Close the open end of a landing skid and keep its foam foot from creeping off.

- Datum: end face of the skid at z = 0, z into the tube.
- Skid tube: 12 mm outside, 10 mm inside, aluminium.
- The foam foot round it is 38 mm across and ends flush at z = 0.
- The cap must stay within the foam's outline, so that the foam meets the ground first.
- Load: the foam pushes outward when the skid slides on landing, and the end takes knocks in the van.
- Water and grit must stay out of the tube.
- 240 a year, in a colour that is easy to see in grass.

At 240 a year this small round piece needs no mould. I print it in PA12 powder, which is tough enough for knocks, and dye it red.

A solid stem, 9.8 mm across and 14 mm long, goes into the tube with 0.1 mm all round for adhesive. It seals the bore and holds the cap square. Its 1 mm chamfer helps it in.

The flange is 35 mm across and 3 mm thick. It covers most of the foam's end, so the foam cannot slide past it, yet it sits 1.5 mm inside the foam's outline, so the foam meets flat ground first. The outer edge is chamfered by 1 mm. A shallow dish, 1 mm deep, leaves a raised rim round the outer face.

The model, in FreeCAD:

```python
"""End cap."""

import FreeCAD as App
import Part
from FreeCAD import Vector

GLUE = 0.1
LEG_D = 12
LEG_WALL = 1
CAP_D, CAP_T = 35, 3
CAP_STEM = 14

stem = LEG_D / 2 - LEG_WALL - GLUE
profile = Part.makePolygon([
    Vector(0, 0, 1 - CAP_T),
    Vector(CAP_D / 2 - 5, 0, 1 - CAP_T),
    Vector(CAP_D / 2 - 4, 0, -CAP_T),
    Vector(CAP_D / 2 - 1, 0, -CAP_T),
    Vector(CAP_D / 2, 0, 1 - CAP_T),
    Vector(CAP_D / 2, 0, 0),
    Vector(stem, 0, 0),
    Vector(stem, 0, CAP_STEM - 1),
    Vector(stem - 1, 0, CAP_STEM),
    Vector(0, 0, CAP_STEM),
    Vector(0, 0, 1 - CAP_T),
])
cap = Part.Face(profile).revolve(Vector(0, 0, 0), Vector(0, 0, 1), 360)

result = cap
Part.show(result)
```
